A wheeled hospital tower hangs its base between four castors. This arm joins one castor to the riser that carries the base.

Datum: the castor's stem axis and the arm's underside; the tower lies toward −x.

- Castor: M12 stem, 30 mm long, from below; its 58 mm cap bears on the underside.
- Riser: top face 72 mm wide, from x = −137.8 to −101.8. Two M8 bolts come up through it at x = −123.8, y = ±22 and stand 13 mm proud. A 6 mm dowel between them stands 8 mm proud.
- Two vertical tubes, 70 mm across, pass at x = −173.4, y = ±41.5, and mustn't be touched.
- Load: 319 N upward at the wheel, up to 35 mm outside the stem.
- Wiped with disinfectant; feet and beds knock it.
- 480 a year.

The arm is a short cantilever with threads at both ends, so I mill it from 6061-T6 plate and anodise it against the disinfectant.

It is 20 mm thick. The castor's stem screws through and still stands 10 mm proud, enough for a washer and a thin lock nut. The M8 bolts get 13 mm of thread, 1.6 times their diameter, in holes 17 mm deep.

The arm is as wide as the riser, 72 mm, and widens to a 92 mm round pad over the castor. Its inner tongue runs between the two tubes, with 72 mm scallops that keep 1 mm clear of them.

A pocket 14 mm deep in the underside saves about 110 g and leaves a 6 mm roof and 12 mm walls. At its inner end the moment is 319 N × 133 mm = 42 N·m, and the stress about 21 MPa, far below yield. The upper edges have a 2 mm radius, for hands and wiping.

The part in CadQuery (millimetres):

```python
"""Outrigger."""

import math
import cadquery as cq

LAMPS = 16
LAMP_STEP = 360 / LAMPS
LAMP_CIRCLE = 425
LAMP_ALONG = LAMP_CIRCLE / 2 * math.cos(math.radians(LAMP_STEP / 2))  # from the tower's axis to a tube's, along the arm's centre line
LAMP_ASIDE = LAMP_CIRCLE / 2 * math.sin(math.radians(LAMP_STEP / 2))  # from that line to the tube's axis
LEAD_IN = 0.5
CASTOR_SQUARE = 540
CASTOR_R = CASTOR_SQUARE / math.sqrt(2)
ARM_W, ARM_T, ARM_EDGE = 72, 20, 2
PAD_D, PAD_BLEND = 92, 15
TONGUE_R = 196  # the outrigger's tongue ends between two reflector tubes
SCALLOP_D = 72
RISER_R = 258
RISER_BOLTS = 44
ARM_THREAD = 17
ARM_POCKET, ARM_POCKET_X, ARM_POCKET_H = (64, 48, 10), -66, 14  # in the underside
DOWEL_D = 6
DOWEL_HOLE = 10
STEM_D = 12


def pair(distance):
    return (-distance / 2, distance / 2)


def outrigger_blank():
    """About the castor's stem, with the tower toward -x."""
    pad = cq.Workplane("XY").circle(PAD_D / 2).extrude(ARM_T)
    scallops = (
        cq.Workplane("XY")
        .pushPoints([(LAMP_ALONG - CASTOR_R, y) for y in pair(2 * LAMP_ASIDE)])
        .circle(SCALLOP_D / 2)
        .extrude(ARM_T)
    )
    return (
        cq.Workplane("XY", origin=(TONGUE_R - CASTOR_R, 0, 0))
        .box(CASTOR_R - TONGUE_R, ARM_W, ARM_T, centered=(False, True, False))
        .union(pad)
        .edges("|Z")
        .filter(lambda e: -PAD_D / 2 < e.Center().x < -1)
        .fillet(PAD_BLEND)
        .cut(scallops)
        .edges("|Z")
        .filter(lambda e: e.Center().x < -PAD_D)
        .fillet(ARM_EDGE + 1)
    )


pocket_l, pocket_w, pocket_r = ARM_POCKET
pocket = (
    cq.Workplane("XY", origin=(ARM_POCKET_X, 0, 0))
    .rect(pocket_l, pocket_w)
    .extrude(ARM_POCKET_H)
    .edges("|Z")
    .fillet(pocket_r)
)

arm = (
    outrigger_blank()
    .faces(">Z")
    .edges()
    .fillet(ARM_EDGE)
    .faces("<Z")
    .workplane(origin=(0, 0, 0))
    .hole(STEM_D)  # M12 castor stem
    .faces("<Z")
    .workplane(origin=(RISER_R - CASTOR_R, 0, 0))
    .cskHole(DOWEL_D, DOWEL_D + 2 * LEAD_IN, 90, DOWEL_HOLE)
    .faces("<Z")
    .workplane(origin=(RISER_R - CASTOR_R, 0, 0))
    .pushPoints([(0, y) for y in pair(RISER_BOLTS)])
    .hole(8, ARM_THREAD)
    .cut(pocket)
)

result = arm
```
